This cover shuts the underside of a small steering servo, holds its circuit board up and keeps its motor from sliding back. Heights run from the servo's base, which nothing may pass, and X from the middle: the cover meets a 38×16 mm case at 2.8 mm, whose opening is 35.8×13.8 mm, less a corner of 1.9 mm radius round each screw, over a silicone gasket 1 mm high and 0.5 mm wide, which tapers over its last 0.4 mm to a 0.2 mm flat above and below, and is clamped by four 1.4 mm screws at X ±17.25, Y ±6.25 with heads 2.7 mm across and 1.15 mm high; the board, its underside 8.2 mm up, is to be pressed up against ledges at X 0.95 and 12.05, Y ±6.1, the motor's 12 mm can ends at 2 mm and its 4 mm tail at 1.3 mm, both at X −10.65, and a lead seal with a 6.6 mm wide flange sits just inside the +X wall. It must keep out splashes, at 100,000 a year.

Nothing may stand below the base, so the cover steps up to 1.4 mm at its four corners, and the 1.15 mm screw heads sit in those notches.

It is moulded in PA6-GF30 with a 1 mm floor. A lip, 2.4 mm high and 0.9 mm thick, or 0.7 mm beside the motor, enters the case with 0.03 mm of play and lines the gasket up with the wall that presses it. The groove beside it is 0.75 mm deep, which squeezes the 1 mm gasket by 25%, and it passes inside the screws, so their holes need no seal. The lip is cut away over 6.9 mm for the lead seal's flange.

Four posts rise from the floor to the board. Their small conical tips overlap it by 0.2 mm and crush to fit. A 0.8 mm board scatters by 0.08 mm in thickness and the two mouldings by about 0.05 mm each, 0.18 mm in all, so an overlap of only 0.03 mm could leave the board 0.15 mm loose. The tips are slim, 0.4 mm across at the foot and 0.1 mm at the top, so that they crush without bowing the cover off its gasket. A low ring ends 0.1 mm behind the motor's tail. The core forms lip, groove, posts and screw holes in one pull.

CAD program (FreeCAD, mm):

```python
"""Bottom cover."""

import math
import FreeCAD as App
import Part
from FreeCAD import Vector

LENGTH, WIDTH, CORNER_R = 38, 16, 1
DRAFT = 0.5
SLOPE = math.tan(math.radians(DRAFT))
BASE_Z = 1.4
LOWER_SEAM = 2.8
EDGE_R = 0.3
WALL, SIDE, RIB, LEAD_IN, FINE_LEAD = 1, 1.1, 0.9, 0.3, 0.15  # SIDE: the upright walls
ROOM_L = LENGTH - 2 * SIDE
ROOM_W = WIDTH - 2 * SIDE
LAP_GAP = 0.03
LIP_T = 0.9
LIP_H = 2.4
GROOVE_W, GROOVE_H = 0.6, 0.75  # the gasket is squeezed 25% and fills 84%
DECK_UNDER = 17
SCREW_X, SCREW_Y, POST_R, NOTCH_R = 17.25, 6.25, 1.9, 1.9
SCREW_HOLE = 1.6
OUTPUT_X, OUTPUT_CENTRES, PIN_CENTRES = 6.5, 9.5, 7.65
MIDDLE_X = OUTPUT_X - OUTPUT_CENTRES
MOTOR_X = MIDDLE_X - PIN_CENTRES
MOTOR_L = 15
NOSE_D = 4
TAIL_H = 0.7
MOTOR_ROOM = 12.3
MOTOR_END_PLAY = 0.1
POT_W = 10
POT_GAP = 0.1
BOARD_Z = 8.2
LEDGE_Y, LEDGE_XS = 5.7, [OUTPUT_X + side * (POT_W / 2 + POT_GAP + RIB / 2) for side in (-1, 1)]
BOARD_POST, BOARD_POST_TIP, BOARD_NIP = (1.6, 1.2), 0.3, 0.2  # BOARD_NIP: the board and the mouldings scatter by 0.18
FLANGE_W = 6.6
UP = Vector(0, 0, 1)
CORNERS = [(1, 1), (-1, 1), (-1, -1), (1, -1)]


def drafted_block(length, width, z0, z1, slope=SLOPE, x=0, y=0):
    """A rectangular block that narrows from z0 to z1."""
    height = abs(z1 - z0)
    inset = height * slope
    l, w = length / 2, width / 2
    # The wedge narrows along Y, and is then stood upright
    wedge = Part.makeWedge(-l, 0, -w, inset - w, inset - l, l, height, w, w - inset, l - inset)
    turn = 90 if z1 > z0 else -90
    return wedge.rotated(Vector(0, 0, 0), Vector(1, 0, 0), turn).translated(Vector(x, y, z0))


def drafted_rounded(length, width, radius, z0, z1, slope=SLOPE, x=0, y=0):
    """A block with round corners that narrows from z0 to z1, or widens if the slope is negative."""
    centres = [Vector(x + sx * (length / 2 - radius), y + sy * (width / 2 - radius), 0) for sx, sy in CORNERS]
    faces, starts, stops = [], [], []
    for z, r in ((z0, radius), (z1, radius - abs(z1 - z0) * slope)):
        arcs = [Part.makeCircle(r, c + Vector(0, 0, z), UP, 90 * i, 90 * i + 90) for i, c in enumerate(centres)]
        start = [arc.Vertexes[0].Point for arc in arcs]
        stop = [arc.Vertexes[-1].Point for arc in arcs]
        edges = []
        for i in range(4):
            edges += [arcs[i], Part.makeLine(stop[i], start[(i + 1) % 4])]
        faces.append(Part.Face(Part.Wire(edges)))
        starts.append(start)
        stops.append(stop)
    for i in range(4):
        j = (i + 1) % 4
        faces.append(Part.makeLine(starts[0][i], starts[1][i]).revolve(centres[i], UP, 90))
        side = [stops[0][i], starts[0][j], starts[1][j], stops[1][i], stops[0][i]]
        faces.append(Part.Face(Part.makePolygon(side)))
    return Part.makeSolid(Part.makeShell(faces))


def notches(z0, z1, radius, slope=SLOPE):
    """The room round the four screws, which widens from z0 to z1."""
    return [
        drafted_rounded(4 * radius, 4 * radius, radius, z0, z1, -slope,
                        sx * (SCREW_X + radius), sy * (SCREW_Y + radius))
        for sx, sy in CORNERS
    ]


def room_block(z0, z1, inset=0, slope=SLOPE):
    """A block that narrows from z0 to z1, and whose corners give way to the four screws."""
    block = drafted_block(ROOM_L - 2 * inset, ROOM_W - 2 * inset, z0, z1, slope)
    for notch in notches(z0, z1, POST_R + inset, slope):
        block = block.cut(notch)
    return block


def seam_band(z0, z1, width):
    """The gasket's way round the lip; it passes inside the screws."""
    outer, inner = [room_block(z0, z1, LAP_GAP + (side * width - GROOVE_W) / 2, 0) for side in (-1, 1)]
    return outer.cut(inner)


def edges_at(shape, z):
    return [e for e in shape.Edges if abs(e.CenterOfMass.z - z) < 1e-4]


lip_top = LOWER_SEAM + LIP_H

# Rim, and the base between the screw heads' notches
cover = drafted_rounded(LENGTH, WIDTH, CORNER_R, LOWER_SEAM, 0)
for notch in notches(BASE_Z, 0, NOTCH_R):
    cover = cover.cut(notch)
cover = cover.makeFillet(EDGE_R, edges_at(cover, 0))

# Lip inside the middle case, and the gasket's groove round it
cover = cover.fuse(room_block(LOWER_SEAM, lip_top, LAP_GAP)).removeSplitter()
cover = cover.makeChamfer(LEAD_IN, edges_at(cover, lip_top))
cover = cover.cut(seam_band(LOWER_SEAM - GROOVE_H, LOWER_SEAM, GROOVE_W))
room = room_block(lip_top, WALL, LAP_GAP + LIP_T)
cover = cover.cut(room.makeFillet(EDGE_R, edges_at(room, WALL)))
motor_z = DECK_UNDER - MOTOR_L - LEAD_IN
cover = cover.cut(Part.makeCylinder(MOTOR_ROOM / 2, lip_top - motor_z, Vector(MOTOR_X, 0, motor_z)))
flange_w = FLANGE_W + 2 * FINE_LEAD
cover = cover.cut(Part.makeBox(3 * WALL, flange_w, LIP_H,
                               Vector(LENGTH / 2 - 2.5 * WALL, -flange_w / 2, LOWER_SEAM)))

# Posts whose crush tips clamp the board's edges on its ledges, and the pad behind the motor
posts, post_top = [(x, side * (LEDGE_Y + 0.4)) for x in LEDGE_XS for side in (1, -1)], BOARD_Z - BOARD_POST_TIP
for x, y in posts:
    cover = cover.fuse(drafted_block(*BOARD_POST, WALL, post_top, SLOPE, x, y))
    # slim, to crush without bowing the cover
    cover = cover.fuse(Part.makeCone(0.2, 0.05, BOARD_POST_TIP + BOARD_NIP, Vector(x, y, post_top)))
pad_h = DECK_UNDER - MOTOR_L - TAIL_H - MOTOR_END_PLAY - WALL
pad_at = Vector(MOTOR_X, 0, WALL)
pad = Part.makeCylinder(NOSE_D / 2, pad_h, pad_at).cut(Part.makeCylinder(NOSE_D / 2 - RIB, pad_h, pad_at))
cover = cover.fuse(pad).removeSplitter()

# Screw holes
for sx, sy in CORNERS:
    cover = cover.cut(Part.makeCylinder(SCREW_HOLE / 2, LOWER_SEAM - BASE_Z,
                                        Vector(sx * SCREW_X, sy * SCREW_Y, BASE_Z)))

result = cover.removeSplitter()
Part.show(result)
```
